The legs of a 45 kg spraying drone lean 13.4° from upright, and a socket at either end of each leg joins it to a level flat bar: a skid below, an airframe rail above. The datum is the point where the leg's axis meets the bar's face. There an M6 screw comes through the bar, square to its face, and enters by 10 mm. The leg is a 25 mm tube that ends 11 mm from the datum and has a 4.5 mm cross hole at 32 mm. In a hard landing a leg takes 660 N upright, which can put 67 N m on the upper joint. Mud, chemicals and washing are daily. With eight in a craft, the need is 120,000 a year.

One shape serves all eight places, because the lean is the same at both ends. It is a cup along the leg with a slanted sole, die-cast in A380. Parting on the sole lets the core draw along the leg.

The cup is 46 mm long and holds 35 mm of tube. Its bore opens with 0.8° of draft from 25.1 mm, so the tube is bedded in epoxy that fills the taper, and a cross bolt backs the bond. The wall is 2.9 mm at the tube's end and 1.9 mm at the mouth. Near the tube's end, 67 N m over about 1,630 mm³ is 41 MPa.

The screw pulls at about 67 N m / 15.7 mm = 4.3 kN as the sole tips on its edge. A boss inside gives it 10 mm of M6 thread, tapped square to the sole; the boss itself runs along the leg, so that the core can draw. Round the boss the floor is cored to 3.5 mm to avoid a thick lump.

The model, in CadQuery:

```python
"""Leg socket."""

from math import degrees, radians, sin, tan
import cadquery as cq

CAST_DRAFT = 3
CLEAR = {2.2: 2.5, 2.5: 2.9, 2.9: 3.3, 3: 3.4, 3.5: 4, 4: 4.5, 4.2: 4.5, 5: 5.5, 6: 6.6}  # clearance holes by screw size
REAR_Z = 481
FRAME_HALF = 28
BEAM_FOOT = REAR_Z - FRAME_HALF
LEG_D = 25
LEG_FOOT = (253, 153, 19)
LEG_TOP = (177, 85, BEAM_FOOT - 6)
LEG_SOCKET_D, LEG_SOCKET_LENGTH, LEG_SEAT, LEG_BOLT, SOCKET_FLOOR = 31, 46, 11, 32, 3.5
SOCKET_BOSS_D, SOCKET_THREAD = 11, 10  # tapped M6 square to the sole


def peg(d, z0, z1, draft):
    """A boss or core pin, d across at z0 and narrowing toward z1."""
    end_r = d / 2 - abs(z1 - z0) * tan(radians(draft))
    return (
        cq.Workplane("XZ")
        .polyline([(0, z0), (d / 2, z0), (end_r, z1), (0, z1)])
        .close()
        .revolve(360, (0, 0), (0, 1))
    )


def rod(d, z0, z1):
    return cq.Workplane("XY").workplane(offset=z0).circle(d / 2).extrude(z1 - z0)


def leg_lean():
    """The leg's lean from upright, in degrees."""
    along = cq.Vector(*LEG_TOP) - cq.Vector(*LEG_FOOT)
    return degrees(along.getAngle(cq.Vector(0, 0, 1)))


lean = leg_lean()


def on_sole(solid):
    """In a leg socket: square to the slanted face that it stands on."""
    return solid.rotate((0, 0, 0), (1, 0, 0), -lean)


boss_y = SOCKET_THREAD / 2 * sin(radians(lean))
core = peg(LEG_D - 2, LEG_SEAT, -6, CAST_DRAFT).cut(on_sole(rod(60, -20, SOCKET_FLOOR)))
boss = (
    peg(SOCKET_BOSS_D, LEG_SEAT + 2, -2, -CAST_DRAFT)
    .translate((0, boss_y, 0))
    .intersect(on_sole(rod(60, 1, SOCKET_THREAD)))
)
bolt_hole = cq.Workplane("YZ", origin=(0, 0, LEG_BOLT)).circle(CLEAR[4] / 2).extrude(20, both=True)

result = (
    peg(LEG_SOCKET_D + 0.4, -6, LEG_SOCKET_LENGTH, 0.8)
    .cut(on_sole(rod(60, -20, 0)))
    .cut(peg(LEG_D + 0.1, LEG_SEAT, LEG_SOCKET_LENGTH, -0.8))
    .cut(core)
    .union(boss)
    .cut(on_sole(rod(6, -1, SOCKET_THREAD + 1)))
    .cut(bolt_hole)
)
```
